Design one half of the panel that closes the upper back of a child's desk and stops the frame leaning sideways as the child writes. Two identical halves meet at the centre line and are taped there, so they fold flat in the carton.

Measure outward from the centre line and down from the worktop's surface. The rear edges to cover and fix to are the worktop (0 to 15 down), a shelf (410 to 425 down), a side (388 to 403 out) and a central divider (0 to 7.5 out, 15 to 165 down).

A wall strap is screwed to the worktop's rear edge 201 out and 7.5 down, through this panel, with a 3.5 mm screw. Its other end is screwed to the wall 105 mm lower, from inside the desk; that screw has a 12 mm washer. The wall is 12 mm behind. Yearly need: 20,000.

A thin sheet fixed along its edges is very stiff in its own plane, so 3 mm MDF is enough. It comes ready faced in white, needs no paint and is simply sawn.

The size is 402 x 425 mm. The height runs from the worktop's surface to the shelf's underside, so nails can reach the worktop, shelf, side and divider. The width stops just short of the side's outer face, so a slightly wide panel doesn't stick out.

There are two holes on the vertical centre line. One of 4.5 mm lets the strap's screw through into the worktop. One of 20 mm, 105 mm lower, lets the wall screw and its 12 mm washer be reached from inside. With both on the centre line, the same piece serves left and right.

CAD program (OpenSCAD, mm):

```openscad
/*
Back half.

x = 0 is the panel's own middle, 201 mm out from the desk's centre line;
y = 0 is the worktop's surface, with y pointing up; z = 0 is the face toward the wall.
*/

$fn = 96;

BOARD = 15;
THIN = 3; // the panel's thickness
WORKTOP = 750;
OPENING = 776; // between the sides
SHELF_Z = 340;
BACK_INSET = 1;
BACK_W = OPENING / 2 + BOARD - BACK_INSET;
BACK_H = WORKTOP - SHELF_Z + BOARD;
STRAP_SCREW = [3.5, 30, 2.5, 4.5];
STRAP_DROP = 105;
ACCESS_D = 20;

module back() {
    translate([0, 0, -THIN])
        linear_extrude(THIN)
            difference() {
                translate([-BACK_W / 2, -BACK_H])
                    square([BACK_W, BACK_H]);
                translate([0, -BOARD / 2])
                    circle(d = STRAP_SCREW[3]);
                translate([0, -BOARD / 2 - STRAP_DROP])
                    circle(d = ACCESS_D);
            }
}

back();
```
